- Covers the place where the leads of two motors come up through a robot's flat steel lid and turn off sideways.
- Datum: centre of the lid's 44 mm hole, at the lid's upper face.
- The leads leave toward +x, in a slit rubber bush made for a 20 mm wide notch in a 3 mm wall. The bush's centre lies 18 mm above the lid.
- Two M3 threads in the lid at x = −33, y = ±14.
- It goes on last, over leads that already have their plugs.
- Welding spatter, dust and splashes; occasional knocks, no working load.
- 4,000 a year.

The leads are in place before the hood, so its outlet cannot be a closed hole. It is a 20 mm notch, open at the bottom and round at the top, and the hood drops over the bush.

At 4,000 a year a die pays, and A380 stands spatter better than plastic. The hood is 52 × 54 mm at its foot and 46 mm high, with 3 mm walls. Its inside, 46 × 48 mm, clears the 44 mm hole all round and leaves 43 mm of height for the leads to turn.

The walls lean in by 2° to leave the die. A 16 mm radius rounds the top along two sides. Both screws sit on one 3 mm flange at the back, away from the leads. Only the notch and the two 3.4 mm holes are machined.

The model, in build123d:

```python
"""Cable hood."""

import math
from collections import namedtuple
from build123d import *

X, Y, Z = Vector(1, 0, 0), Vector(0, 1, 0), Vector(0, 0, 1)
STOCK = 2.5  # on cast faces that are machined
DRAFT = 1.5
LEAD = 0.5  # lead-in chamfers
PITCH = {3: 0.5, 4: 0.7, 5: 0.8, 6: 1, 8: 1.25, 10: 1.5, 12: 1.5, 16: 2}
CLEAR = {3: 3.4, 4: 4.5, 5: 5.5, 6: 6.6, 8: 9, 10: 11, 16: 18}
Seat = namedtuple("Seat", "at way d depth cored above island", defaults=(0, 0, STOCK + 1, 0))  # a bore, or a round facing
Facing = namedtuple("Facing", "at way wide high corner above", defaults=(25, STOCK + 1))
Holes = namedtuple("Holes", "spots way d depth thread sink reamed above", defaults=(0, None, False, 0))


def plane_at(at, way):
    """A sketch plane that looks along way."""
    way = Vector(way).normalized()
    across = Y if abs(way.X) > 0.5 else X
    return Plane(at, x_dir=across - way * across.dot(way), z_dir=way)


def place(at, way):
    return Location(plane_at(at, way))


def notch(at, way, wide, high, depth):
    """A narrow slot with round ends; at lies on its floor."""
    return Facing(at, way, wide, high, min(wide, high) / 2, depth + 1)


def oblong(x0, y0, x1, y1, radius):
    return [(x1, y1, radius), (x0, y1, radius), (x0, y0, radius), (x1, y0, radius)]


def corner_ways(corners):
    """For each corner (x, y, radius) of a counterclockwise outline: its point, radius, the ways in and out, and the turn."""
    points = [Vector(c[0], c[1]) for c in corners]
    for k, point in enumerate(points):
        into, out = (point - points[k - 1]).normalized(), (points[(k + 1) % len(points)] - point).normalized()
        yield point, corners[k][2], into, out, math.atan2(into.cross(out).Z, into.dot(out))


def grown(corners, by):
    """The same outline, larger all round."""
    moved = []
    for point, radius, into, out, turn in corner_ways(corners):
        point += (into + out).cross(Z) * (by / (1 + into.dot(out)))
        moved.append((point.X, point.Y, radius and max(radius + math.copysign(1, turn) * by, 1.5)))
    return moved


def outline(corners, plane=Plane.XY):
    """A sketch of straight lines and corner radii."""
    edges, ends = [], []
    for point, radius, into, out, turn in corner_ways(corners):
        reach = radius * math.tan(abs(turn) / 2)
        ends.append((point - into * reach, point + out * reach))
        if radius:
            edges.append(Edge.make_tangent_arc(ends[-1][0], into, ends[-1][1]))
    edges += [Edge.make_line(a[1], b[0]) for a, b in zip(ends, ends[1:] + ends[:1]) if (a[1] - b[0]).length > 1e-6]
    face = Face(Wire.combine(edges)[0])
    return plane * (face if face.normal_at().Z > 0 else -face)


def tiers(corners, plane, levels):
    """A drafted body: the outline at each (height, growth) above the plane."""
    return Solid.make_loft([outline(grown(corners, by), plane.offset(h)).outer_wire() for h, by in levels], ruled=True)


def slope(height, angle=DRAFT):
    return abs(height) * math.tan(math.radians(angle))


def pad(corners, plane, depth, angle=DRAFT):
    """A cast pad with its top on the plane, which widens toward its root."""
    return tiers(corners, plane, [(0, 0), (-depth, slope(depth, angle))])


def pocket(corners, plane, depth, angle=DRAFT):
    """A cast pocket with its mouth on the plane, which narrows toward its floor."""
    return tiers(corners, plane, [(0, 0), (-depth, -slope(depth, angle))])


def half_section(points):
    """The sketch of a turned piece, from (radius, z) or (radius, z, corner radius)."""
    return outline([(*p, 0)[:3] for p in points], Plane.XZ)


def spun(points, at, way):
    return place(at, way) * Solid.revolve(half_section(points), 360, Axis.Z)


def cutters(cut):
    """The metal that a facing, a seat or a pattern of holes takes away."""
    if isinstance(cut, Facing):
        sketch = outline(oblong(-cut.wide / 2, -cut.high / 2, cut.wide / 2, cut.high / 2, cut.corner), plane_at(cut.at, cut.way))
        return [Solid.extrude(sketch, cut.way * cut.above)]
    r = cut.d / 2
    if isinstance(cut, Seat):
        wall = [(r, -cut.depth), (r, -LEAD), (r + LEAD, 0), (0, 0)] if cut.depth else [(r, 0), (r, cut.above), (cut.island / 2, cut.above)]
        return [spun([(cut.island / 2, -cut.depth), *wall], cut.at, cut.way)]
    wall = [(r, -cut.depth)]
    if 0 < cut.thread < cut.depth:
        core = r - PITCH[cut.d] / 2
        wall = [(core, -cut.depth), (core, -cut.thread), (r, -cut.thread)]
    if cut.sink:
        wall += [(r, -cut.sink[1]), (cut.sink[0] / 2, -cut.sink[1])]
    section = [(0, -cut.depth), *wall, (wall[-1][0], cut.above), (0, cut.above)]
    return [spun(section, spot, cut.way) for spot in cut.spots]


def machine(features):
    """Cuts the features into the piece that is being built: faces first, then bores, then holes."""
    for kind in (Facing, Seat, Holes):
        if metal := [solid for cut in features if isinstance(cut, kind) for solid in cutters(cut)]:
            add(metal, mode=Mode.SUBTRACT)


BUSH_D = 20
HOOD_W = 52
HOOD_L = 54
HOOD_H = 46
HOOD_WALL = 3
HOOD_EARS = [(-HOOD_W / 2 - 7, v * 14, 0) for v in (-1, 1)]
HOOD_OUTLET = Vector(HOOD_W / 2, 0, 18)
HOOD_CUTS = {"ear holes": Holes(HOOD_EARS, -Z, CLEAR[3], HOOD_WALL),
             "outlet": notch(HOOD_OUTLET - Vector(5, 0, BUSH_D / 2), X, BUSH_D, 2 * BUSH_D, 5)}  # open below, so that the hood goes on over the leads


def hood_body(wall=0):
    body = pocket(oblong(wall - HOOD_W / 2, wall - HOOD_L / 2, HOOD_W / 2 - wall, HOOD_L / 2 - wall, 0), Plane.XY, wall - HOOD_H, 2)
    body = body.fillet(16 - wall, body.edges().filter_by(Axis.Y).group_by(Axis.Z)[-1])
    ends = [edge for face in body.faces() if abs(face.normal_at().Y) > 0.9 for edge in face.edges() if edge.center().Z > 1]
    return body.fillet(4.5 - wall, ends)


def hood_casting():
    with BuildPart() as hood:
        add(hood_body())
        add(pad(oblong(HOOD_EARS[0][0] - 6, -20, -HOOD_W / 2 + 2, 20, 2), Plane.XY.offset(HOOD_WALL), HOOD_WALL, 3))
        add(hood_body(HOOD_WALL), mode=Mode.SUBTRACT)
    return hood.part


with BuildPart() as hood:
    add(hood_casting())
    machine(HOOD_CUTS.values())

result = hood.part
```
